In the lifting line of a machine that carries people, a bar pulls down through a compression spring, and this piece is the floor that the spring stands on and the guide for the bar. On its top, all about one centre, stand the spring (74 mm outside, 50 inside), a 45 mm stop sleeve within it, and three 16 mm rods on a 110 mm circle, which carry the piece and have M10 threads 22 mm deep in their ends; the 22 mm bar slides through the middle in a bronze bush, 25 mm outside and 15 long, and the bar's 36 mm collar can come up against the underside. The pull reaches 6 kN, another plate comes within 16 mm of the underside, and one piece is needed a year, for a dry hall.

A round plate joins the three rods to the spring by the shortest way. I turn it from S355 and bore the bush's seat in the same chucking as the top face, so that the bar stands square to the spring.

- Thickness 15 mm is the bush's length. Strength would allow less: across the middle the bending is 2,000 x 55 - 3,000 x 19.7 = 51 N m, and 51,000 / (115 x 15² / 6) = 12 MPa.
- Diameter 140 mm leaves 9.5 mm of metal outside the rod holes.
- Three 11 mm holes on the 110 mm circle pass M10 screws up into the rods. Their 10 mm heads fit in the 16 mm below.
- The centre hole is 25 mm, and the bush is pressed in.

It is zinc-plated against rust, with the seat masked to keep the press fit.

The model, in CadQuery:

```python
"""Cage bottom."""

import cadquery as cq

CLEAR = {3: 3.4, 4: 4.5, 5: 5.5, 6: 6.6, 8: 9, 10: 11, 12: 13.5, 16: 17.5, 20: 22}
CAGE_D = 140
CAGE_PCD = 110
CAGE_T = 15
DRAW_BUSH_D = 25


def cage_plate(thickness, middle, rods):
    return (
        cq.Workplane("XY")
        .circle(CAGE_D / 2)
        .circle(middle / 2)
        .extrude(thickness)
        .cut(
            cq.Workplane("XY")
            .polarArray(CAGE_PCD / 2, 90, 360, 3)
            .circle(rods / 2)
            .extrude(thickness)
        )
    )


result = cage_plate(CAGE_T, DRAW_BUSH_D, CLEAR[10])
```
